Inside a stove's burner neck, a 3.9 shaft turns the wick wheels. Its far end needs a support, one per stove, 1,000 a year. All distances are from the shaft's axis.

- Tank plate: top face 20.5 below, 2 thick, with a slot 2.2 along the shaft and 5.2 across it, centred 1.75 in front.
- Neck's front wall: inner face 6.7 in front, up to 7.4 above.
- Flange: from 7.4 to 9.4 above. Its opening's front edge must line up with the neck's inner face. A gasket lies on top of it.
- Wick tube: front face 3.7 behind, starting 8 above.
- Wick: face 5.1 behind.

An 8 mm sleeve on the shaft runs endways against this support, and a knock on the knob can push it with 50 N. There is fuel vapour and about 80 °C. The shaft is pushed in blind from the other side.

A flat plate across the neck meets the tank plate, the front wall and the flange at once, so it can also line them up for welding. It is 2 mm stainless 304, laser cut and stitched in by TIG.

A 5 × 1.7 tab stands in the tank plate's slot. The front edge lies against the neck wall. The head rises to 8.9 above the axis, so it sits in the flange's opening and sets the flange's place, yet stays 0.5 below the gasket. The rear edge is 3.2 behind the axis, 0.5 clear of the wick tube.

The hole is 4.2, which gives the shaft 0.3 of play, enough to find it blind. The web behind it is 1.1. The endways push bends the plate from its front edge: 50 × 6.7 / 18.6 = 18 MPa.

CAD program (OpenSCAD, mm):

```openscad
// Bearing rib. From the shaft's axis x runs rearward and y upward; z runs along the shaft.

$fn = 96;

PLATE = 2;
FOIL = 0.8;
BASE_H = 58;
NECK_FRONT = -13.8;
DECK_Z = 89.5;
SEAL_GAP = 1.6;
TUBE_GAP = 3.6;
SHAFT_Y = -6.3;
SHAFT_Z = 78.5;
RIB_GAP = 0.5;
RIB_HOLE = 4.2;
RIB_TAB = [5, 1.7];
SEAL_Z = DECK_Z - SEAL_GAP;
THROAT_FRONT = NECK_FRONT + FOIL;
RIB_REAR = -TUBE_GAP / 2 - FOIL - RIB_GAP;
RIB_Y = (THROAT_FRONT + RIB_REAR) / 2;
EPS = 0.01;

module plate() {
    width = RIB_REAR - THROAT_FRONT;
    height = SEAL_Z - RIB_GAP - BASE_H;

    linear_extrude(PLATE)
        difference() {
            translate([RIB_Y - SHAFT_Y, BASE_H - SHAFT_Z]) {
                translate([-width / 2, 0])
                    square([width, height]);
                translate([-RIB_TAB[0] / 2, -RIB_TAB[1]])
                    square([RIB_TAB[0], RIB_TAB[1] + EPS]);
            }
            circle(d = RIB_HOLE);
        }
}

plate();
```
